In our dial pressure gauge a curved tube opens under pressure, and its tip pulls a toothed sector round. We need the piece that joins the two.

Seen from the front, with the dial's centre as datum, the tip's pin rests 37.51 mm right and 7.03 mm up. The sector's pin rests 31.05 mm right and 10.84 mm down, 19.0 mm away. Both pins are 3.42 mm in diameter and 0.8 mm long under a 5 mm head, and start in one plane.

Over the scale the tip's pin rises 4.9 mm and the sector turns 27 degrees. The piece must swing freely on both pins. A hairspring keeps it in tension over the scale, with 0.15 N at most, and so takes up any play. The air is dry, at 5 to 50 °C; the tube may carry water at 120 °C. We make 200,000 a year.

Both pins start in one plane, so a flat strip does the job, and at 200,000 a year it is blanked from brass. Its eyes are 19 mm apart, pierced small and then reamed to 3.5 mm. That leaves 0.08 mm on the 3.42 mm pins: enough to swing freely, and the hairspring holds the play to one side.

The strip is 0.6 mm thick. Under heads that stand 0.8 mm up it keeps 0.2 mm of end float, so it cannot be pinched.

Each eye is 6 mm across, which gives the 5 mm head a full ring to run against and leaves 1.25 mm of metal round the hole, twice the thickness, for clean piercing. Between the eyes the link narrows to 2.5 mm, with 1 mm radii at the necks. Load does not set that width: 0.15 N on 2.5 × 0.6 mm is 0.1 MPa. Tumbling takes off the burrs that would drag on the pins.

The part in CadQuery (millimetres):

```python
"""Link. The origin is the centre of the sector pin's eye, not the dial's; X runs to the tip pin's eye, Z toward the dial."""

import cadquery as cq

LINK_T = 0.6
LINK_L = 19
LINK_WIDTH = 2.5
LINK_EYE = 6
LINK_HOLE = 3.5

eyes = [(0, 0), (LINK_L, 0)]

link = (
    cq.Workplane("XY")
    .box(LINK_L, LINK_WIDTH, LINK_T, centered=(False, True, False))
    .pushPoints(eyes)
    .circle(LINK_EYE / 2)
    .extrude(LINK_T)
)
link = link.edges("|Z").filter(lambda e: abs(e.Center().y) > 1).fillet(1)
link = (
    link.faces(">Z")
    .workplane(origin=(0, 0, 0))
    .pushPoints(eyes)
    .hole(LINK_HOLE)
)

result = link
```
